- Front half of a rigid, claw-shaped hand on a toy robot. The child turns the hand endlessly on the forearm.
- Datum: the hand's centre, z toward the forearm, seam at y 0 (mm).
- The rear half is ABS and has two locating holes, 2.5 across at the seam and 2.3 at the bottom, at x, z: 8, −7 and −7, 8.5. The halves are never opened again.
- The forearm ends in a bowl of 17.9 radius round the same centre.
- A forearm rib, 1.8 thick at z 21, closes round the hand's neck with a 12.5 hole. A 10 × 1.5 O-ring sits between neck and rib.
- Loads at the centre: 90 N away from the forearm, or 67 N sideways.
- If it ever tore off, it must not fit a cylinder of 31.7 bore.
- 200,000 a year.

A ball 35.2 across turns in the forearm's bowl with 0.3 to spare and is too big for the cylinder. A bite with a 9.5 mouth makes it a claw.

The stem is part of the moulding. Its neck is 10 across and 2.3 long, which leaves the rib 0.25 on each side, between a collar and a head 15.4 across. The head can't pass the 12.5 hole, so 90 N pulls on the moulding itself and not on a joint. Sideways, 67 × 21 = 1.4 N m bends the neck, a tube of 10 by 6, to about 16 MPa. ABS has ample margin there.

Solid, the ball would sink and take long to cool. As two hollow halves with 2 mm walls it moulds in straight-opening tools. A ridge 0.6 wide and 0.4 high runs round the seam and melts in an ultrasonic weld, while two pins, 2.2 across, keep the halves in line.

The model, in FreeCAD:

```python
"""Claw front."""

import math
import FreeCAD as App
import Part
from FreeCAD import Vector

FRONT = -1
WALL = 2
DRAFT = 0.6
WRIST_RIB = -70.5
CLAW_Z, CLAW_R, CLAW_NOTCH, CLAW_NOTCH_R, CLAW_MOUTH, CLAW_MOUTH_ANGLE, CLAW_EDGE = -91.5, 17.6, (-7, -3.8), 6.3, 9.5, 42, 1
STEM_D, STEM_HEAD, STEM_COLLAR, STEM_GROOVE = 10, 15.4, 13.6, 2.3
DIRECTOR_W, DIRECTOR_H = 0.6, 0.4  # the ridge that melts in the ultrasonic weld of a claw

# the notch's own frame: from its centre, x runs out of the mouth
MOUTH = App.Placement(Vector(*CLAW_NOTCH, 0), App.Rotation(Vector(0, 0, 1), 180 + CLAW_MOUTH_ANGLE))


def level(outline, y):
    """The outline at that depth; its x and y become the hand's x and z."""
    return outline.rotated(Vector(0, 0, 0), Vector(1, 0, 0), 90).translated(Vector(0, y, 0))


def drafted(rim, y0, y1, grow, draft):
    """The outline, grown by grow, at y0, widening by the draft as it runs to y1."""
    more = abs(y1 - y0) * math.tan(math.radians(draft))
    return Part.makeLoft([level(rim.makeOffset2D(g) if g else rim, y) for y, g in ((y0, grow), (y1, grow + more))], True, True)


def pin(x, z, d, y0, y1, draft):
    """A round plug along y, d across at y0, widening by the draft."""
    high = abs(y1 - y0)
    return Part.makeCone(d / 2, d / 2 + high * math.tan(math.radians(draft)), high, Vector(x, y0, z), Vector(0, y1 - y0, 0))


def line(a, b):
    return Part.LineSegment(a, b).toShape()


def arc(a, b, c):
    return Part.Arc(a, b, c).toShape()


def claw_notch(grow=0):
    """The bite out of the claw, along y."""
    r, w = CLAW_NOTCH_R + grow, CLAW_MOUTH / 2 + grow
    ends = [Vector(CLAW_R, way * w, 0) for way in (-1, 1)]
    if grow:
        x = math.sqrt(r ** 2 - w ** 2)
        on_arc = on_line = [Vector(x, way * w, 0) for way in (-1, 1)]
        rounds = []
    else:
        f = 4
        x = math.sqrt((r + f) ** 2 - (w + f) ** 2)
        centres = [Vector(x, way * (w + f), 0) for way in (-1, 1)]
        on_arc = [c * (r / (r + f)) for c in centres]
        on_line = [Vector(x, way * w, 0) for way in (-1, 1)]
        rounds = []
        for c, a, b in zip(centres, on_arc, on_line):
            to_middle = (a + b) * 0.5 - c
            rounds.append(arc(a, c + to_middle * (f / to_middle.Length), b))
    edges = [arc(on_arc[1], Vector(-r, 0, 0), on_arc[0])] + rounds[:1]
    edges += [line(on_line[0], ends[0]), line(ends[0], ends[1]), line(ends[1], on_line[1])] + rounds[1:]
    return Part.Wire(edges).transformed(MOUTH.toMatrix())


CLAW_PEGS = [(8, -7), (-7, 8.5)]
STEM_SHOULDER, STEM_NECK = (WRIST_RIB - CLAW_Z + way * STEM_GROOVE / 2 for way in (-1, 1))


def claw_room(side, inset):
    """The hollow of one half of a claw."""
    room = Part.makeSphere(CLAW_R - inset).rotated(Vector(0, 0, 0), Vector(1, 0, 0), 90)
    room = room.cut(drafted(claw_notch(inset), -side, side * (CLAW_R + 1), 0, 1.5))
    bore = Part.makeCylinder(STEM_D / 2 - inset, STEM_NECK + 4 + 2.5 - inset - CLAW_R, Vector(0, 0, CLAW_R - 4))
    return room.fuse(bore.rotated(Vector(0, 0, 0), Vector(0, 0, 1), -90 * side))


def claw_seam(inset):
    """The outline of the claw's hollow in the seam, that far inside its skin."""
    r = CLAW_R - inset
    stem, top = STEM_D / 2 - inset, STEM_NECK + 2.5 - inset
    foot = math.sqrt(r ** 2 - stem ** 2)
    notch_r, w = CLAW_NOTCH_R + inset, CLAW_MOUTH / 2 + inset
    middle = MOUTH.inverse().multVec(Vector(0, 0, 0))
    # where the sides of the mouth meet the skin, and where they meet the round of the notch
    lips = [MOUTH.multVec(Vector(middle.x + math.sqrt(r ** 2 - (y - middle.y) ** 2), y, 0)) for y in (-w, w)]
    corners = [MOUTH.multVec(Vector(math.sqrt(notch_r ** 2 - w ** 2), y, 0)) for y in (-w, w)]
    return Part.Wire([
        line(Vector(stem, foot, 0), Vector(stem, top, 0)),
        line(Vector(stem, top, 0), Vector(-stem, top, 0)),
        line(Vector(-stem, top, 0), Vector(-stem, foot, 0)),
        arc(Vector(-stem, foot, 0), Vector(-r, 0, 0), lips[0]),
        line(lips[0], corners[0]),
        arc(corners[0], MOUTH.multVec(Vector(-notch_r, 0, 0)), corners[1]),
        line(corners[1], lips[1]),
        arc(lips[1], Vector(r, 0, 0), Vector(stem, foot, 0)),
    ])


def weld_ridge(width, tip, high):
    """The energy director, all round the seam of a claw."""
    outer, inner = (Part.makeLoft([level(claw_seam(WALL / 2 + 0.15 + way * w / 2), y) for y, w in ((0, width), (high, tip))], True, True) for way in (-1, 1))
    return outer.cut(inner)


def in_front_of(y):
    """All the room on the front's side of that depth."""
    return Part.makeBox(80, 80, 80, Vector(-40, y - 80, -40))


side = FRONT

bosses = [pin(x, z, 3.2, 0, side * CLAW_R, 1) for x, z in CLAW_PEGS]
bosses = bosses[0].fuse(bosses[1]).common(Part.makeSphere(CLAW_R - WALL / 2))

profile = [(0, CLAW_R - 3), (STEM_COLLAR / 2, CLAW_R - 3), (STEM_COLLAR / 2, STEM_SHOULDER - 0.3), (STEM_COLLAR / 2 - 0.3, STEM_SHOULDER), (STEM_D / 2, STEM_SHOULDER), (STEM_D / 2, STEM_NECK), (STEM_HEAD / 2 - 0.3, STEM_NECK),
           (STEM_HEAD / 2, STEM_NECK + 0.3), (STEM_HEAD / 2, STEM_NECK + 1.5), (STEM_D / 2, STEM_NECK + 2.5), (1.6, STEM_NECK + 2.9), (0, STEM_NECK + 2.9)]
profile = Part.makePolygon([Vector(0, r, z) for r, z in profile + profile[:1]])
stem = Part.Face(profile).revolve(Vector(0, 0, 0), Vector(0, 0, 1), 360)

half = Part.makeSphere(CLAW_R).rotated(Vector(0, 0, 0), Vector(0, 0, 1), -90 * side)
half = half.cut(drafted(claw_notch(), -3 * side, side * (CLAW_R + 1), -0.05, 1.5))
half = half.common(in_front_of(-side)).Solids[0]
skin = [f for f in half.Faces if isinstance(f.Surface, Part.Sphere)]
half = half.makeFillet(CLAW_EDGE, [e for f in skin for e in f.Edges if e.BoundBox.YMin < -1])
half = half.fuse(stem)
half = half.common(in_front_of(0))
half = half.cut(claw_room(side, WALL))
half = half.fuse(bosses)
for x, z in CLAW_PEGS:
    half = half.fuse(pin(x, z, 2.2, 3, -1, DRAFT))
half = half.fuse(weld_ridge(DIRECTOR_W, 0.1, DIRECTOR_H))

result = half.removeSplitter()
Part.show(result)
```
